Two sealed drives on an underwater vehicle use the same gearmotor. This part holds the motor and joins the drive's front housing to the can that covers the motor.

- Housing and can: both 38 mm outside. Each mouth has a 35 mm seal bore, 6 mm deep, then an M34 × 1 thread down to 13.5 mm.
- Gearmotor: 22 mm in diameter, 56 mm long, with a 10 mm pilot and three M2 threads on a 16 mm circle. Its 6 mm shaft is 12 mm long; at least 8 mm must stand out of the part's front end.
- A few thin wires pass forward beside the motor.
- In one drive the housing is acetal, a clamp holds the can, and a ring of 28.5 to 31.8 mm diameter presses on the front end with 570 N.
- Motor torque: up to 2.2 N m, both ways. No joint may unscrew.
- Depth: 150 m.
- 120 a year.

Both neighbours have the same mouth, so the bulkhead has the same screwed plug on each end: a land with one O-ring, then the M34 thread. Between them an 8 mm flange of 38 mm diameter lies flush with the outside.

It is turned from aluminium 6061-T6 and hard anodised, because it meets water at the flange. Into metal, the threads are made up to 8 N m with thread lock, well over the motor's 2.2 N m; the acetal housing's thread is spared by the clamp on the can. Two 4 mm holes in the flange take a hook spanner.

A 28 mm bore receives the motor from behind, against a 3 mm web at the front. The web leaves 9 mm of shaft outside. The M2 screws are countersunk, so the front stays flat, and a 3 mm hole beside the motor passes the wires.

The 570 N ring bears on the outer wall, not on the web; the wall's 219 mm² see 2.6 MPa.

The part in build123d (millimetres):

```python
"""Motor bulkhead. Its threads bear the motor's reaction; into metal they are made up to 8 N m with thread lock"""

from collections import namedtuple
from math import cos, radians, sin, tan
from build123d import *

POD_D = 38
POD_M = 34
POD_WEB = 3
POD_FLANGE = (13, 21)
GEARMOTOR_PCD = 16
POD_LEAD = (0, -12.2)
PITCH = {2: 0.4, 2.5: 0.45, 3: 0.5, 4: 0.7, 5: 0.8, 6: 1, 8: 1.25, 10: 1, 16: 1.5}  # fine for M10 and M16, the rest coarse
CLEAR = {2: 2.4, 2.5: 2.9, 3: 3.4, 4: 4.5, 5: 5.5, 6: 6.6, 8: 8.4}
UP = (0, 0, 1)
STANDING = (Align.CENTER, Align.CENTER, Align.MIN)
Bore = namedtuple("Bore", "at along d depth through tap sink", defaults=(True, False, 0))


def polar(r, angle):
    return r * cos(radians(angle)), r * sin(radians(angle))


def clearance(at, along, m, depth, sunk=False):
    """A clearance hole, countersunk for ISO 10642 if sunk."""
    return Bore(at, along, CLEAR[m], depth, sink=2.24 * m * sunk)


def radial(d, z, angle):
    """Mouth and direction of a hole toward the axis."""
    return (*polar(d / 2, angle), z), (*polar(-1, angle), 0)


def drilled_depth(hole):
    return hole.depth + (2 * PITCH[hole.d] if hole.tap and not hole.through else 0)


def drill(*holes):
    """Cuts the holes into the part being built; blind ones end in a 140 degree point."""
    for hole in holes:
        core = hole.d - PITCH[hole.d] if hole.tap else hole.d
        mouth = Plane(hole.at, z_dir=hole.along)
        with Locations(mouth):
            Cylinder(hole.d / 2, hole.depth, align=STANDING, mode=Mode.SUBTRACT)
            if hole.sink:
                Cone(hole.sink / 2, hole.d / 2, (hole.sink - hole.d) / 2, align=STANDING, mode=Mode.SUBTRACT)
            if drilled_depth(hole) > hole.depth:
                Cylinder(core / 2, drilled_depth(hole), align=STANDING, mode=Mode.SUBTRACT)
        if not hole.through:
            with Locations(mouth.offset(drilled_depth(hole))):
                Cone(core / 2, 0, core / 2 * tan(radians(20)), align=STANDING, mode=Mode.SUBTRACT)


def half_section(*points):
    """The sketch of a turned piece from (diameter, z) corners."""
    with BuildSketch(Plane.XZ, mode=Mode.PRIVATE) as section:
        with BuildLine():
            Polyline([(d / 2, z) for d, z in points], close=True)
        make_face()
    return section.sketch


def groove(d, root, z, width):
    return [(d, z), (root, z), (root, z + width), (d, z + width)]


def plug(m, z, way=1):
    """Outline of a screwed cap from its flange at z: seal land with O-ring groove, relief, thread of 1 mm pitch."""
    land = m + 0.9
    corners = [(land, 0), *groove(land, m - 1.3, 1.5, 2), (land, 4.55), (m, 5), (m - 1.4, 5), (m - 1.4, 7), (m, 7), (m, 12.3), (m - 1.4, 13)]
    return [(d, z + way * s) for d, s in corners]


def gearmotor_holes(z, way, depth, sunk=False):
    return [clearance((*polar(GEARMOTOR_PCD / 2, a), z), way, 2, depth, sunk) for a in (90, 210, 330)]


BULKHEAD_WEB_HOLES = [*gearmotor_holes(0, UP, POD_WEB, True), Bore((*POD_LEAD, 0), UP, 3, POD_WEB)]
HOOK_HOLES = [Bore(*radial(POD_D, sum(POD_FLANGE) / 2, a), 4, 2.5, False) for a in (45, 225)]  # for a hook spanner, DIN 1810 B

a, b = POD_FLANGE
with BuildPart() as part:
    revolve(half_section((10.05, 0), *reversed(plug(POD_M, a, -1)), (POD_D, a), (POD_D, b), *plug(POD_M, b), (28, b + 13), (28, POD_WEB), (10.05, POD_WEB)), Axis.Z)
    drill(*BULKHEAD_WEB_HOLES, *HOOK_HOLES)

result = part.part
```
